A toy robot's head turns on an axle pin, and this piece holds that pin on top of the column. One per toy, 100,000 a year.

Measure from the centre of the connector below. Its shoulder is at 9.5 mm, and from there a square plug rises 10.5 mm: 15.95 mm at the corners, 16.15 mm over 3 mm lands in the middle of each side. The pin's square head must rest at 21.5 mm. It is 5.4 mm long, 12.7 mm square at the bottom plate and 12.95 mm over the middle of the sides at the top plate.

The turning head hangs over the piece: its square boss ends at 31.5 mm, and a round skirt about the pin, 11.2 mm across, at 28.2 mm. Its weight tips the pin by less than 50 N mm.

In other builds a tube with a 16.0 mm square bore is pushed on top instead. All joints are made by a child's hand.

One end must go over a plug and the other must be a plug, so this is a sleeve with a hollow plug on it.

The sleeve is 12 mm long, from the shoulder at 9.5 mm to the pin's seat at 21.5 mm. Its 16 mm socket is 10.7 mm deep, so the lower plug stops on its shoulder and not on its tip. The 1.3 mm left above the socket forms a ledge for the pin's head, with an opening through it.

The upper plug is 8.5 mm long and ends at 30 mm, 1.5 mm below the head's boss; the skirt turns inside its bore. Its outside is 15.95 mm with 16.15 mm lands, so it takes a tube. Its 12.8 mm bore guides the pin's bottom plate at the stiff root, and the top plate grips higher up, where a 2 mm slit lets the walls spring.

Acetal takes that springing. The mould pulls straight and parts at the sleeve's mouth.

The part in FreeCAD (millimetres):

```python
"""Adapter. z = 0 is the sleeve's mouth, 9.5 mm above the centre of the connector below; z points up to the head."""

import math
import FreeCAD as App
import Part
from FreeCAD import Vector

WALL = 1.5
DRAFT = 0.6  # long cores and square sides
FREE_DRAFT = 1.0  # faces that fit nothing
LEAD = 0.4  # lead-in of sockets and plugs
SQUARE = 19
CORNER = 1.5
SOCKET, SOCKET_CORNER = SQUARE - 2 * WALL, 0.6
SEAT = 6  # parallel length of sockets and plugs
PLUG_GRIP, PLUG_LAND, PLUG_PLAY = 0.15, 3, 0.05  # a plug is tight in the middle of a wall, which gives, and free at the stiff corners
PLUG, PLUG_BORE, PLUG_SLIT = SOCKET - PLUG_PLAY, 12.8, 2
LONG_PLUG = 10.5
SHORT_PLUG = 8.5
SLEEVE, LEDGE_OPENING = 12, 10.6


def square(size, corner, z=0):
    h = size / 2
    c = h - corner
    up = Vector(0, 0, 1)
    return Part.Wire([
        Part.makeLine(Vector(h, -c, z), Vector(h, c, z)),
        Part.makeCircle(corner, Vector(c, c, z), up, 0, 90),
        Part.makeLine(Vector(c, h, z), Vector(-c, h, z)),
        Part.makeCircle(corner, Vector(-c, c, z), up, 90, 180),
        Part.makeLine(Vector(-h, c, z), Vector(-h, -c, z)),
        Part.makeCircle(corner, Vector(-c, -c, z), up, 180, 270),
        Part.makeLine(Vector(-c, -h, z), Vector(c, -h, z)),
        Part.makeCircle(corner, Vector(c, -c, z), up, 270, 360),
    ])


def outline(points):
    return Part.Face(Part.makePolygon(points + points[:1]))


def upper(part):
    top = max(e.CenterOfMass.z for e in part.Edges)
    return [e for e in part.Edges if e.CenterOfMass.z > top - 1e-4]


def slope(height, angle=FREE_DRAFT):
    return height * math.tan(math.radians(angle))


def tapered_square(size, corner, height, z=0):
    """A rounded square drawn up along z, its sides leaning in."""
    inset = slope(height, DRAFT)
    top = square(size - 2 * inset, corner - inset, z + height)
    return Part.makeLoft([square(size, corner, z), top], True, True)


def socket(depth, size=SOCKET, seat=SEAT, corner=SOCKET_CORNER):
    """The room of a square socket, from its mouth along z."""
    mouth = Part.makeLoft([square(size + 2 * LEAD, corner + LEAD), square(size, corner, LEAD)], True, True)
    room = Part.Face(square(size, corner, LEAD)).extrude(Vector(0, 0, seat - LEAD))
    end = tapered_square(size, corner, depth - seat, seat)
    return mouth.multiFuse([room, end]).removeSplitter()


def plug(length):
    """A solid square plug from its shoulder along z. Its corners guide it in the socket and keep it from rocking; a narrow land on each side grips."""
    land = (SOCKET + PLUG_GRIP) / 2
    part = tapered_square(PLUG, 1, length)
    part = part.makeChamfer(LEAD, upper(part))
    side = [(land, 0), (land, SEAT), (PLUG / 2 - 2 * LEAD, length - LEAD)]
    points = side + [(-x, z) for x, z in side[::-1]]
    lands = outline([Vector(x, -PLUG_LAND / 2, z) for x, z in points]).extrude(Vector(0, PLUG_LAND, 0))
    across = lands.rotated(Vector(0, 0, 0), Vector(0, 0, 1), 90)
    return part.multiFuse([lands, across]).removeSplitter()


def slit_plug(length, bore_depth):
    """The hollow, slit plug; its bore takes an axle pin's head."""
    bore = socket(bore_depth, PLUG_BORE, min(bore_depth, SEAT + WALL))
    bore = bore.rotated(Vector(0, 0, 0), Vector(1, 0, 0), 180).translated(Vector(0, 0, length))
    mouth = PLUG_SLIT / 2 + slope(length)
    slit = [(-PLUG_SLIT / 2, 0), (PLUG_SLIT / 2, 0), (mouth, length), (-mouth, length)]
    slit = outline([Vector(-SQUARE, y, z) for y, z in slit]).extrude(Vector(2 * SQUARE, 0, 0))
    return plug(length).cut(bore).cut(slit)


adapter = tapered_square(SQUARE, CORNER, SLEEVE)
adapter = adapter.makeFillet(0.5, upper(adapter))
adapter = adapter.cut(socket(LONG_PLUG + 0.2))
adapter = adapter.cut(tapered_square(LEDGE_OPENING, SOCKET_CORNER, SLEEVE))  # leaves a ledge for an axle pin
adapter = adapter.fuse(slit_plug(SHORT_PLUG, SHORT_PLUG).translated(Vector(0, 0, SLEEVE)))

result = adapter.removeSplitter()
Part.show(result)
```
